- Drives the gear that turns a robot about its vertical axis.
- Datum: the motor's flange face, measured along its shaft.
- Shaft: 22 mm, shoulder at 9 mm, end at 55 mm, a 6 mm key, and an M8 thread in its end for a screw and a 30 mm washer.
- Mating gear: 68 teeth, module 2, 20° pressure angle, 88 mm from the shaft's axis; its teeth lie from 34 to 54 mm.
- It goes in with the motor, through a 50 mm bore.
- Torque: 14.3 N m rated, about 30 N m peak, both ways, at up to 4300 rpm.
- Runs in grease, in a closed room.
- 400 a year.

At module 2, a centre distance of 88 mm leaves 88 − 68 = 20 teeth. The tip diameter is then 44 mm, which passes the 50 mm bore.

At peak the teeth carry 30 / 0.020 = 1500 N. Over the 20 mm of contact that bends them with about 1500 / (20 × 2 × 0.32) = 117 MPa. Wear under reversing load matters more, so I take 16MnCr5, case-hardened to 60 HRC. The teeth are 24 mm wide and overlap the gear by 2 mm at each end, so small errors in height cost no contact.

A 34 mm hub reaches back to the shaft's shoulder. It is smaller than the 35 mm root circle, so the hob runs out freely. The whole piece is 47 mm long on a 46 mm seat, so the end screw clamps it and not the shaft. The bore is ground after hardening.

The model, in build123d:

```python
"""Pinion. The motor's flange face lies at z = 290, and its shaft points toward -z."""

import math
from typing import NamedTuple
from build123d import *

def polar(r, angle, at=(0, 0)):
    return (at[0] + r * math.cos(math.radians(angle)), at[1] + r * math.sin(math.radians(angle)))


LEAD = 0.5


class Servo(NamedTuple):
    frame: float
    pilot: float
    pilot_high: float
    circle: float
    screw: int
    hole: float
    flange: float
    shaft: float
    shaft_long: float
    key: float
    stator: float
    brake: float
    encoder: float
    end_screw: int


SERVO_130 = Servo(130, 110, 5, 145, 8, 9, 12, 22, 55, 6, 165, 50, 35, 8)
KEYWAY = {5: 2.3, 6: 2.8}  # DIN 6885 depth in the hub, by the key's width
MODULE = 2
PINION_TEETH = 20
BACKLASH = 0.1
PINION_Z = (234, 258)
PINION_HUB = (36, 281)
WAYS = {"X": Vector(1, 0, 0), "Y": Vector(0, 1, 0), "Z": Vector(0, 0, 1)}
CUT = Mode.SUBTRACT


def point(axis, spot, level):
    """The point at a level along an axis; spot gives the two other coordinates, in their order."""
    return Vector(*{"X": (level, *spot), "Y": (spot[0], level, spot[1]), "Z": (*spot, level)}[axis])


def outline(*corners):
    """A sketch through corners (u, v) or (u, v, radius)."""
    points, turns = [Vector(*c[:2]) for c in corners], []
    for k, (corner, here) in enumerate(zip(corners, points)):
        back, on = (points[k - 1] - here).normalized(), (points[(k + 1) % len(points)] - here).normalized()
        r, half = corner[2] if len(corner) > 2 else 0, math.radians(back.get_angle(on)) / 2
        if r and half < math.pi / 2 - 1e-6:
            turns.append([here + back * (r / math.tan(half)), here + (back + on).normalized() * (r / math.sin(half) - r), here + on * (r / math.tan(half))])
        else:
            turns.append([here])
    with BuildSketch() as sketch:
        with BuildLine():
            for before, turn in zip(turns[-1:] + turns, turns):
                if (turn[0] - before[-1]).length > 1e-6:
                    Line(before[-1], turn[0])
                if len(turn) > 1:
                    ThreePointArc(*turn)
        make_face()
    return sketch.sketch


def oblong(u0, u1, v0, v1, r=0):
    return outline((u0, v0, r), (u1, v0, r), (u1, v1, r), (u0, v1, r))


def across(axis, level):
    return {"X": Plane.YZ.offset(level), "Y": Plane.XZ.offset(-level), "Z": Plane.XY.offset(level)}[axis]


def prism(axis, sketch, start, end, mode=Mode.ADD):
    """Extrudes a sketch along an axis, from one level to another."""
    return extrude(across(axis, min(start, end)) * sketch, abs(end - start), dir=WAYS[axis], mode=mode)


def turned(axis, profile, at=(0, 0), mode=Mode.ADD):
    """Revolves corners (radius, level) or (radius, level, corner radius) about an axis."""
    origin, out = point(axis, at, 0), WAYS["Y" if axis == "X" else "X"]
    return revolve(Plane(origin, out, out.cross(WAYS[axis])) * outline(*profile), Axis(origin, WAYS[axis]), mode=mode)


def stepped(outside, inside=()):
    """A turned profile from steps (diameter, from, to) of the outside and of the bore, both in rising order."""
    corners = [(d / 2, level) for d, *levels in outside for level in levels]
    return corners + ([(d / 2, level) for d, *levels in inside for level in levels][::-1] or [(0, outside[-1][2]), (0, outside[0][1])])


def broken(profile, size, *which):
    """The profile with the corners of these numbers chamfered."""
    out = []
    for k, here in enumerate(profile):
        near = [profile[k - 1], profile[(k + 1) % len(profile)]]
        out += [tuple(h + (n - h) * size / math.dist(here[:2], other[:2]) for h, n in zip(here[:2], other[:2])) for other in near] if k in which else [here]
    return out


def gear(teeth, first=0):
    """A spur gear's outline with 20 degree involute flanks; a tooth stands at the first angle."""
    r, pressure = MODULE * teeth / 2, math.radians(20)
    base, tip, root = r * math.cos(pressure), r + MODULE, r - 1.25 * MODULE
    involute = lambda at: math.tan(a := math.acos(min(base / at, 1))) - a
    half = lambda at: math.degrees((math.pi * MODULE / 2 - BACKLASH) / (2 * r) + involute(r) - involute(at))
    low = max(base, root)
    radii = [low + (tip - low) * (k / 4) ** 1.5 for k in range(5)]
    with BuildSketch() as sketch:
        with BuildLine():
            for k in range(teeth):
                mid, on = first + 360 * k / teeth, first + 360 * (k + 1) / teeth
                for way in (-1, 1):
                    Spline(*[polar(at, mid + way * half(at)) for at in radii])
                    if low > root:
                        Line(polar(root, mid + way * half(low)), polar(low, mid + way * half(low)))
                ThreePointArc(polar(tip, mid - half(tip)), polar(tip, mid), polar(tip, mid + half(tip)))
                ThreePointArc(polar(root, mid + half(low)), polar(root, (mid + on) / 2), polar(root, on - half(low)))
        make_face()
    return sketch.sketch


def keyway(servo):
    return oblong(0, servo.shaft / 2 + KEYWAY[servo.key], -servo.key / 2, servo.key / 2)


PINION_PROFILE = broken(stepped([(MODULE * (PINION_TEETH + 2), *PINION_Z), (PINION_HUB[0] - 2, PINION_Z[1], PINION_HUB[1])], [(SERVO_130.shaft, PINION_Z[0], PINION_HUB[1])]), LEAD, 3, 4)

with BuildPart() as part:
    prism("Z", gear(PINION_TEETH), *PINION_Z)
    turned("Z", [(0, PINION_Z[1]), *PINION_PROFILE[2:5], (0, PINION_HUB[1])])
    turned("Z", [(0, PINION_HUB[1]), *PINION_PROFILE[5:], (0, PINION_Z[0])], mode=CUT)
    prism("Z", keyway(SERVO_130), PINION_Z[0], PINION_HUB[1], CUT)

result = part.part
```
